A hand plane's irons are clamped by a lever plate, and your part is the thumb-operated piece that loads it. It must stay shut by itself and open without tools, many times a day.

Datum is a 4 mm pin held in the plate's fork. The fork's slot is 5.5 mm wide and the plate ends 5.5 mm behind the pin. Ahead of the pin the slot is open for 8.5 mm at pin height, and for 6 mm at 5 mm above it.

The part presses on a flat steel leaf. When shut, the leaf lies 9.14 mm below the pin; when open, it should be freed by at least 3 mm. The iron's bare face, behind the leaf, is 11.5 mm below the pin.

The load is about 500 N at rest and 800 N at its peak on the way. The thumb should need no more than 60 N. Hands are sweaty; 4,000 a year.

A cam that passes its high point does this in one piece. The resting flat is 9.14 mm from the pin. Beside it a lobe of 4.2 mm radius reaches 9.28 mm, so the cam must climb 0.14 mm to open, and the load keeps it shut. Swung up, it turns a side only about 5.4 mm from the pin towards the leaf, which frees it by over 3 mm.

At the peak, 800 N bears on a line 5 mm long at 4.2 mm radius, about 1.2 GPa of contact pressure. That needs hard steel: 42CrMo4, investment cast for its thumb shape and hardened to 40 HRC. It is then nickel plated against sweat and baked. The pin hole is reamed to 4.1 mm.

The cam is 5 mm wide in the 5.5 mm fork. Just behind the plate it widens to a 14 mm thumb pad, whose tip is 37.5 mm from the pin. The tip stays about 8 mm above the iron, so a finger can get under it. I estimate 36 to 47 N at the thumb, to be tested.

The part in CadQuery (millimetres):

```python
"""Cam."""

import cadquery as cq

WIDTH = 62
CAP_IRON_T = 1.9
PIN_BORE = 4.1
CAM_Z = 11.5
CAM_W = 5
CAM_R = 5.4
LOBE_R = 4.2
LEAF_T = 0.46
CAM_FLAT = CAM_Z - CAP_IRON_T - LEAF_T
CAM_SIDE = [(-CAM_R, -CAM_FLAT, LOBE_R), (4, -CAM_FLAT, 1), (8, 3.5, 7), (29, 5.5, 12), (35.5, -3.5, 0.8), (37.5, -2.2, 0.8),
            (31, 8, 15), (-CAM_R, 5.2, 1.2)]
THUMB_AT, THUMB_SIZE = 22.5, (16, 7)


def cam_casting():
    side = (
        cq.Workplane("XZ")
        .workplane(offset=-WIDTH)
        .polyline([c[:2] for c in CAM_SIDE])
        .close()
        .extrude(2 * WIDTH)
    )
    for x, z, radius in CAM_SIDE:
        side = side.edges("|Y").edges(cq.selectors.NearestToPointSelector((x, 0, z))).fillet(radius)

    thumb = cq.Workplane("XY").center(THUMB_AT, 0).ellipse(*THUMB_SIZE).extrude(20, both=True)
    plan = cq.Workplane("XY").rect(THUMB_AT, CAM_W).extrude(20, both=True).union(thumb)
    return side.intersect(plan)


pin_bore = cq.Workplane("XZ").circle(PIN_BORE / 2).extrude(WIDTH / 2, both=True)

result = cam_casting().cut(pin_bore)
```
